- Stops a motor's rotor from moving forward, by standing between the shaft and the front ball bearing.
- Datum: the rear face of the bearing's inner ring. That ring is 7.6 mm across; the shield round it starts at 7.8 mm and doesn't turn.
- Shaft: ground steel, 4.99 mm. The part has no shoulder to lean on and must hold by itself, up to 110 °C.
- Behind it a plastic sleeve, 6.7 mm across, begins 2.3 mm from the datum and may shift by 0.25 mm. The two must not touch.
- Speed: up to 15,900 rpm.
- 500,000 a year.

With no shoulder behind it, everything depends on the grip on the shaft. The bore is 4.95 mm, 0.04 mm under the journal. That stretches the ring by 0.8%, past the yield of brass, which gives without cracking and keeps its grip even if the sizes vary a little. Brass grows more than steel, but over 90 K that loosens a 5 mm bore by only about 0.005 mm.

The outside is 7.5 mm, so the face bears on the inner ring and stays off the shield. A length of 2 mm leaves 0.3 mm to the sleeve, just more than its 0.25 mm of shift.

Free-cutting brass bar is turned, bored and parted, and the parted end is faced in a second set-up so that it runs square. All edges are broken by 0.2 mm, which also leads the shaft in.

The part in CadQuery (millimetres):

```python
"""Spacer."""

import cadquery as cq

EDGE_BREAK = 0.2
SPACER_D = 7.5  # bears on the inner race only
SPACER_L = 2
SPACER_BORE = 4.95  # tight on the smallest journal, also when warm: it alone takes the rotor's forward thrust


def plain_ring(outer, bore, length):
    return cq.Workplane("XY").circle(outer / 2).circle(bore / 2).extrude(length)


spacer = plain_ring(SPACER_D, SPACER_BORE, SPACER_L).edges("%CIRCLE").chamfer(EDGE_BREAK)

result = spacer
```
